- Front half of a fibre receptacle: it guides the plug's ferrule into a split sleeve and is the only place where the optics are held.
- Positions along the fibre axis, x rearward from the module's stop face, in mm.
- Plug: 2.5 ferrule; the standard allows 4.6 outside diameter, front end at x -10.0.
- Split sleeve: 3.2 outside, 6.8 long, rear end at x -2.1; it must float but not fall out.
- Rear half: spigot 3.42 (h6), entering from x 0.8 to -2.0, to be held by friction.
- Housing: slot wall at x -1.3, with an opening behind it that is 4.6 wide at the axis; a clamp grips a 4.6 neck from there to x 0.8. A clip's plate ends at x -2.1.
- The plug's spring pushes rearward with 10 N.
- 200,000 a year, 0 to 70 °C.

Every feature is round and the press fit is counted in micrometres, so it is turned from 304 stainless bar.

The bore is 3.40 mm to H6. That leaves the sleeve 0.1 mm all round to centre itself on the ferrules, and grips the 3.42 mm spigot by 0.004 to 0.020 mm. One bore serves both, so there is no step to keep concentric. At the front it closes to a 2.7 mm mouth, 0.8 mm long, which passes the ferrule but not the sleeve. The sleeve has 0.4 mm of end play. A 45 degree lead-in opens the mouth to 3.5 mm.

The flange is 6.2 mm across and 0.8 mm thick, to sit between clip and slot wall. At the axis it overlaps the 4.6 mm opening by 0.8 mm a side, ample for 10 N. The neck behind it stays at 4.6 mm for the clamp.

The model, in FreeCAD:

```python
"""Front holder."""

import FreeCAD as App
import Part
from FreeCAD import Vector

HOLDER_D = 4.6
HOLDER_TIP = -10.0
FLANGE_X, FLANGE_END, FLANGE_D, NECK_END = -2.1, -1.3, 6.2, 0.8
MOUTH_D = 2.7
MOUTH_L = 0.8
BORE_D = 3.4
CHAMFER = 0.2
profile = [
    (HOLDER_TIP, MOUTH_D + 4 * CHAMFER),
    (HOLDER_TIP, HOLDER_D - 2 * CHAMFER),
    (HOLDER_TIP + CHAMFER, HOLDER_D),
    (FLANGE_X, HOLDER_D),
    (FLANGE_X, FLANGE_D),
    (FLANGE_END, FLANGE_D),
    (FLANGE_END, HOLDER_D),
    (NECK_END, HOLDER_D),
    (NECK_END, BORE_D),
    (HOLDER_TIP + MOUTH_L, BORE_D),
    (HOLDER_TIP + MOUTH_L, MOUTH_D),
    (HOLDER_TIP + 2 * CHAMFER, MOUTH_D),
]

points = [Vector(x, d / 2, 0) for x, d in profile]
face = Part.Face(Part.makePolygon(points + [points[0]]))
result = face.revolve(Vector(0, 0, 0), Vector(1, 0, 0), 360)
Part.show(result)
```
